A fixed axle is wanted for the rear wheel of a bicycle, 20,000 a year. All positions are from the wheel's midplane, plus to the drive side.

Four bearings with 12 mm bores and 8 mm width turn on it. They start at −54, 7, 26.5 and 46, and loose sleeves fill the gaps between the last three. An M12 x 1 nut at each end, from 54 to 67.5 on either side, clamps the inner rings.

The frame's slots are 10.2 mm wide. The metal outside the nuts is 6 mm thick on the left and 8.5 mm on the right. A 5 mm quick-release rod passes through the axle and must squeeze the frame against the nuts, never against the axle.

The worst load is the chain's: 2,800 N, reaching the axle at 30.5. Grease inside, spray at the ends.

Bending by the chain sets the material. The drive-side nut carries 2,800 x 98/135 = 2,030 N, acting 37 mm from the loaded bearing. On a 12 mm section with a 5.2 mm bore that gives 75,000/164 = 460 MPa. I use 42CrMo4, turned and threaded from thick tube, then hardened and ground.

Between −46 and 7 the body is 14 mm across. Its two ends are the shoulders against which the nuts clamp the bearings, so no loose spacer is needed there. To the right a plain 12 mm journal takes three bearings and their sleeves in a row.

Beyond the nuts the ends drop to 10 mm to enter the slots. They are 5 mm long on the left and 7.5 mm on the right, each 1 mm short of the frame's outer face. The quick release therefore always meets the frame first.

The model, in CadQuery:

```python
"""Rear axle."""

import cadquery as cq

REAR_W, DROPOUT_T = 67.5, 6  # hub 135 wide
HANGER_PLATE = 4
HANGER_RECESS = 1.5
AXLE_D = 12
REAR_AXLE_D = 10
AXLE_BORE = 5.2
AXLE_BODY_D = 14
NUT_L = 13.5
BEARING_W = 8
DRIVE_BEARING = 7

HANGER_FACE = REAR_W + DROPOUT_T - HANGER_RECESS + HANGER_PLATE
REAR_END = REAR_W - NUT_L


def axle_end(s, shoulder, width, stub, d):
    """From the bearing's shoulder outward: journal, M12 x 1 thread under the nut, and the stub in the dropout."""
    end = width + stub
    return [
        (r, s * w)
        for r, w in (
            (AXLE_BODY_D / 2, shoulder),
            (AXLE_D / 2, shoulder),
            (AXLE_D / 2, width - 1.5),
            (d / 2, width - 0.5),
            (d / 2, end - 0.7),
            (d / 2 - 0.7, end),
        )
    ]


left = axle_end(-1, REAR_END - BEARING_W, REAR_W, DROPOUT_T - 1, REAR_AXLE_D)
right = axle_end(1, DRIVE_BEARING, REAR_W, HANGER_FACE - REAR_W - 1, REAR_AXLE_D)

result = (
    cq.Workplane("XZ")
    .polyline([(AXLE_BORE / 2, left[-1][1]), *left[::-1], *right, (AXLE_BORE / 2, right[-1][1])])
    .close()
    .revolve(360, (0, 0), (0, 1))
)
```
